Background: a carried patient sits on a cushion, whose stiff pan has to be joined to a narrow steel bridge under it. This part spreads the load between the two.

Requirements:

- Datum: middle of the bridge's flat top. The bridge is steel, 40 mm wide fore and aft, and runs across the robot.
- The pan lies 5 mm above the datum. It has four M5 threads, 34 mm in front of the datum and 73 mm behind it, each 62 mm to left and right.
- The screws go in from below, past the bridge.
- Two steel gussets, 5 mm thick, reach 50 mm back from the bridge, 40 mm to each side of the middle, and need a face to join.
- Load: 1,000 N, centred 48 mm behind the datum.
- The cushion comes off for cleaning; this part stays on the bridge.
- 20 a year.

The patient sits behind the bridge, so the plate works as a short bracket to the rear. If the pan bore only at its screws, the rear pair would take 1,000 × 82 / 107 = 766 N. They are 53 mm behind the bridge's edge, which makes 41 N m.

I cut the plate by laser from 5 mm S235, which welds to the bridge and the gussets. It is 160 mm wide, so its section of 667 mm³ sees 61 N/mm² even before the gussets help.

From front to back it measures 136 mm: 48 mm forward of the datum and 88 mm behind. That takes in all four screws with at least 11 mm of metal beyond them. The front holes are 14 mm from the bridge, enough for a screw head and a key from below. All are 5.5 mm wide.

The corners have a 12 mm radius, as hands reach under the seat. The plate is powder coated with the welded bridge.

CAD program (FreeCAD, mm):

```python
"""Seat plate. x points forward, y to the left, z up; the brief's datum lies at x = -762, y = 0, z = 0."""

import FreeCAD as App
import Part
from FreeCAD import Vector

CLEAR = {3: 3.4, 4: 4.5, 5: 5.5, 6: 6.6, 8: 9, 12: 13}
SEAT_PLATE_T = 5
SEAT_PLATE, SEAT_BOLTS = [(-850, -80, 12), (-714, -80, 12), (-714, 80, 12), (-850, 80, 12)], [(x, y) for x in (-835, -728) for y in (-62, 62)]


def bores(points, d, z=0, depth=200):
    """Holes along z, down from that height."""
    return [Part.makeCylinder(d / 2, depth, Vector(u, v, z - depth)) for u, v in points]


points = [Vector(u, v, 0) for u, v, radius in SEAT_PLATE]
plate = Part.Face(Part.makePolygon(points + points[:1])).extrude(Vector(0, 0, SEAT_PLATE_T))
corners = [e for e in plate.Edges if e.BoundBox.ZLength > SEAT_PLATE_T / 2]
plate = plate.makeFillet(SEAT_PLATE[0][2], corners)
plate = plate.cut(bores(SEAT_BOLTS, CLEAR[5], SEAT_PLATE_T))

result = plate
Part.show(result)
```
